Design the centre of a 203 mm omnidirectional wheel for an indoor robot; 200 are needed a year. It slides on a 20 mm axle against a 26 mm collar, the datum. A 6 mm key, 45 mm long, stands 2.5 mm out of the axle, which ends at 62.7 mm. There a 56 mm cap, with six M4 screws on a 40 mm circle and one screw into the axle, draws everything against the collar. Two 3 mm side plates with 56 mm bores carry the rollers. Their facing sides lie at 3 and 57 mm, and a 3 mm cover disc, with a 56.2 mm bore and the same eight screw holes as the plates, lies on the outer one. Both plates have eight M5 holes on an 88 mm circle and a slot for a 6 mm dowel at 44 mm radius, and must match in angle. The wheel carries 175 N at rest, three times that over a sill, and 24 N m. The rollers leave 80 mm of radius free.

Both plates must run true and match in angle, so centring and angle get separate features. Pilots of 55.95 mm centre the plates, and a single 6 mm hole at 44 mm radius, reamed through both flanges in line, takes the two dowels.

I turn the hub from 6061-T6 in two chuckings. It is 63 mm long, 0.3 mm more than the axle, so that the cap clamps the hub and not the axle's end. The flanges are 102 mm across and 9 mm thick, enough for the M5 threads. Between them a 54 mm waist saves about 0.57 kg, since nothing there needs the metal.

The broached keyway passes the torque. 24 N m at 10 mm radius is 2,400 N, and on 39 x 2.5 mm of key flank that gives 25 MPa, which aluminium bears easily. The outer flange has eight threads for plate and disc. Four are enough for the inner plate.

The part in build123d (millimetres):

```python
"""Wheel hub. Waisted; the side plates and the disc sit on its pilots.

z = 0 lies midway between the side plates and z points outward, to the cap; the axle's collar, the datum, is at z = -30."""

from math import atan2, cos, radians, sin, tan
from build123d import *

PLATE_GAP = 54
WHEEL_PLATE_T = 3
HUB_D, HUB_FLANGE, HUB_WAIST, HUB_PILOT, HUB_KEYWAY = 102, 9, 54, 56, 12.8
DISC_T = 3
DISC_SCREWS_D = 88
WHEEL_DOWEL_R = DISC_SCREWS_D / 2
WHEEL_DOWEL_D = 6
PILOT_PLAY = 0.05
CAP_SCREWS_D = 40
AXLE_D = 20
HUB_FACE = PLATE_GAP / 2 + WHEEL_PLATE_T + DISC_T
PITCH = {3: 0.5, 4: 0.7, 5: 0.8, 6: 1, 8: 1.25}
TAP_DRILL = {3: 2.5, 4: 3.3, 5: 4.2, 6: 5, 8: 6.8}
UP = (0, 0, 1)
DOWN = (0, 0, -1)
REAR = (1, 0, 0)
RIGHT = (0, 1, 0)
CUT = Mode.SUBTRACT


def at(origin, z=UP, x=None):
    """A place at origin whose z points along z."""
    return Plane(origin, x or (REAR if abs(Vector(z).X) < 0.9 else RIGHT), z).location


def spots(points, z=0, way=UP):
    return [at((x, y, z), way) for x, y in points]


def circle(d, count, start=0):
    return [(d / 2 * cos(radians(start + 360 * k / count)), d / 2 * sin(radians(start + 360 * k / count))) for k in range(count)]


def trace(points, inset=0, closed=True):
    """Edges through points (x, y), with corners (x, y, radius) rounded, moved to the left by inset."""
    nodes, turns = [Vector(*p[:2]) for p in points], []
    for k, node in enumerate(nodes):
        a, b = (node - nodes[k - 1]).normalized(), (nodes[(k + 1) % len(nodes)] - node).normalized()
        if not closed:
            a, b = (b if k == 0 else a), (a if k == len(nodes) - 1 else b)
        half = atan2(a.cross(b).Z, a.dot(b)) / 2
        corner = node + Vector(UP).cross(a + b).normalized() * (inset / cos(half))
        r = points[k][2] - inset * (1 if half > 0 else -1) if len(points[k]) > 2 else 0
        back = r * tan(abs(half))
        turns.append((corner - a * back, corner + (b - a).normalized() * (r / cos(half) - r) if r else None, corner + b * back))
    edges = []
    for k, (start, middle, end) in enumerate(turns):
        if (k or closed) and (start - turns[k - 1][2]).length > 1e-6:
            edges.append(Edge.make_line(turns[k - 1][2], start))
        if middle is not None:
            edges.append(Edge.make_three_point_arc(start, middle, end))
    return edges


def outline(points, inset=0):
    face = Face(Wire(trace(points, inset)))
    return face if face.normal_at().Z > 0 else -face


def block(xs, ys, zs, mode=Mode.ADD):
    add(Solid.make_box(xs[1] - xs[0], ys[1] - ys[0], zs[1] - zs[0], Plane((xs[0], ys[0], zs[0]))), mode=mode)


def rod(d, z0, z1, on=(Location(),), mode=Mode.ADD):
    add([place * Solid.make_cylinder(d / 2, z1 - z0, Plane((0, 0, z0))) for place in on], mode=mode)


def turned(profile, on=(Location(),), mode=Mode.ADD):
    """Revolves a profile of (diameter, z) or (diameter, z, corner radius) about z."""
    section = Plane.XZ * outline([(p[0] / 2, *p[1:]) for p in profile])
    add([place * Solid.revolve(section, 360, Axis.Z) for place in on], mode=mode)


def drill(places, d, depth):
    rod(d, -depth, 0, places, CUT)


def tap(places, d, depth):
    """Blind tapped holes: the drill goes three pitches past the thread."""
    end = depth + 3 * PITCH[d]
    turned([(0, 0), (0, -end), (TAP_DRILL[d], -end), (TAP_DRILL[d], -depth), (d, -depth), (d, 0)], places, CUT)


seat, inner, pilot = PLATE_GAP / 2, -PLATE_GAP / 2 - WHEEL_PLATE_T, HUB_PILOT - PILOT_PLAY
with BuildPart() as hub:
    turned([(AXLE_D + 1, inner), (pilot - 1, inner), (pilot, inner + 0.5), (pilot, -seat), (HUB_D, -seat), (HUB_D, HUB_FLANGE - seat),
            (HUB_WAIST, HUB_FLANGE - seat), (HUB_WAIST, seat - HUB_FLANGE), (HUB_D, seat - HUB_FLANGE), (HUB_D, seat), (pilot, seat),
            (pilot, HUB_FACE - 0.5), (pilot - 1, HUB_FACE), (AXLE_D + 1, HUB_FACE), (AXLE_D, HUB_FACE - 0.5), (AXLE_D, inner + 0.5)])
    block((0, HUB_KEYWAY), (-3, 3), (inner, HUB_FACE), CUT)  # DIN 6885 keyway, 6 wide
    drill(spots(circle(DISC_SCREWS_D, 8, 22.5), seat), 5, HUB_FLANGE)
    drill(spots(circle(DISC_SCREWS_D, 4, 22.5), -seat, DOWN), 5, HUB_FLANGE)
    drill(spots([(-WHEEL_DOWEL_R, 0)], seat), WHEEL_DOWEL_D, PLATE_GAP)  # reamed through both flanges, in line
    tap(spots(circle(CAP_SCREWS_D, 6, 30), HUB_FACE), 4, 9)

result = hub.part
```
